A gimbal's roll axis carries about 1 kg of camera and yoke overhung, its centre of gravity 85 mm ahead of the output face, and must stand 20 g in a hard landing. Distances run back from that face: two bearings 10 × 22 × 6 occupy 6 to 12 and 28 to 34 mm, with a spacer between their inner rings and a 1 mm shim on the outer side of each, and a ring magnet of 10.05 mm bore is bonded on from 36.5 to 38.5. The yoke has an 11 mm bore and four M3 screws on a 20 mm circle; between yoke and shaft lies a rotor shell with a 1.2 mm web and a 12 mm eye; behind the web, its 25.97 mm seat is pressed on the shaft. Three leads, two of 1.2 mm and one of 2 mm, pass through the middle and twist 48° each way. One per aircraft makes 100 a year.

Bending is worst at the front bearing: 1 × 9.81 × 20 × 94 mm = 18.4 N m. The leads want a 7 mm bore, which leaves a section of 75 mm³ in a 10 mm shaft, so 247 MPa. Soft 303 or 304 stainless yields at about 190 to 240 MPa, so it would bend. I take 420 steel, hardened to 46 HRC, and grind the journal 0.005 over the bearings' bore.

The yoke is screwed to a flange turned in one with the shaft, 26 mm across and 3.8 thick, so no press fit carries the camera. Its M3 threads go right through; the yoke's screws, 8 mm long, reach 3 mm into them, for six turns. The far pair sees about 0.4 kN each.

The flange's back stops the front shim. No grinding wheel makes a sharp corner between journal and flange, and the radius left there would hold the shim off. So before hardening, a relief 0.2 mm deep and 0.8 wide, with its floor's corners rounded by 0.15, is turned into the journal against the flange. The shim covers it, and the bearing keeps its whole seat. The relief's 62 mm³ see about 285 MPa, which the hardened steel bears easily. Behind the rear shim a 9.6 mm groove, 1.1 wide, takes a circlip. A 10.96 mm spigot passes the shell and reaches 1.5 mm into the yoke to centre it. Both mouths of the bore are bevelled by 0.6 mm, so the twisting leads don't chafe.

The model, in CadQuery:

```python
"""Roll shaft. The output face is at z = 26, and the shaft's rear end at z = -12.5."""

import cadquery as cq

PLAY = 0.04
JOURNAL_FIT = 0.005  # k5: a shaft is that much over its bearings' bore

SHAFT_D = 10
LOWER_BEARING = 16
SPACER_T = 1
SPIGOT_H = 1.5
SHAFT_BORE = 7
JOURNAL_D = SHAFT_D + JOURNAL_FIT
SHAFT_GROOVE = (9.6, LOWER_BEARING - SPACER_T - 1.1, LOWER_BEARING - SPACER_T)  # DIN 471 10 x 1
DRIVE_L = 26
DRIVE_ROOM = 6
DRIVE_OUT_PCD = 20
DRIVE_SPIGOT = 11
SHAFT_MOUTH, DRIVE_SHAFT_ENDS = 0.6, (1.5, DRIVE_L + SPIGOT_H)  # both mouths of the bore are bevelled, for the harness
ROLL_BEARINGS = (-8, 14)
ROLL_FLANGE_D = 26
ROLL_FLANGE_Z = (21, 24.8)
ROLL_SHAFT_END = ROLL_BEARINGS[0] - DRIVE_ROOM + DRIVE_SHAFT_ENDS[0]
ROLL_SPIGOT_R = (DRIVE_SPIGOT - PLAY) / 2
ROLL_RELIEF_W, ROLL_RELIEF_DEEP, ROLL_RELIEF_R = 0.8, 0.2, 0.15  # the grinding wheel runs out in it, under the front shim
ROLL_SHAFT_GROOVE = (SHAFT_GROOVE[0], ROLL_BEARINGS[0] - SPACER_T - 1.1, ROLL_BEARINGS[0] - SPACER_T)

relief_floor = JOURNAL_D / 2 - ROLL_RELIEF_DEEP
relief_start = ROLL_FLANGE_Z[0] - ROLL_RELIEF_W

shaft = (
    cq.Workplane("XZ")
    .moveTo(SHAFT_BORE / 2 + SHAFT_MOUTH, ROLL_SHAFT_END)
    .lineTo(SHAFT_D / 2 - 0.5, ROLL_SHAFT_END)
    .lineTo(JOURNAL_D / 2, ROLL_SHAFT_END + 0.5)
    .lineTo(JOURNAL_D / 2, relief_start)
    .lineTo(relief_floor + ROLL_RELIEF_R, relief_start)
    .tangentArcPoint((relief_floor, relief_start + ROLL_RELIEF_R), relative=False)
    .lineTo(relief_floor, ROLL_FLANGE_Z[0] - ROLL_RELIEF_R)
    .tangentArcPoint((relief_floor + ROLL_RELIEF_R, ROLL_FLANGE_Z[0]), relative=False)
    .lineTo(ROLL_FLANGE_D / 2, ROLL_FLANGE_Z[0])
    .lineTo(ROLL_FLANGE_D / 2, ROLL_FLANGE_Z[1])
    .lineTo(ROLL_SPIGOT_R, ROLL_FLANGE_Z[1])
    .lineTo(ROLL_SPIGOT_R, DRIVE_SHAFT_ENDS[1] - 0.3)
    .lineTo(DRIVE_SPIGOT / 2 - 0.3, DRIVE_SHAFT_ENDS[1])
    .lineTo(SHAFT_BORE / 2 + SHAFT_MOUTH, DRIVE_SHAFT_ENDS[1])
    .lineTo(SHAFT_BORE / 2, DRIVE_SHAFT_ENDS[1] - SHAFT_MOUTH)
    .lineTo(SHAFT_BORE / 2, ROLL_SHAFT_END + SHAFT_MOUTH)
    .close()
    .revolve(360, (0, 0), (0, 1))
)

groove_d, groove_z0, groove_z1 = ROLL_SHAFT_GROOVE
groove = (
    cq.Workplane("XY", origin=(0, 0, groove_z0))
    .circle(groove_d / 2 + 2)
    .circle(groove_d / 2)
    .extrude(groove_z1 - groove_z0)
)

bolt_holes = (
    cq.Workplane("XY")
    .polarArray(DRIVE_OUT_PCD / 2, 45, 360, 4)
    .circle(3 / 2)
    .extrude(DRIVE_L)
)

result = shaft.cut(groove).cut(bolt_holes)
```
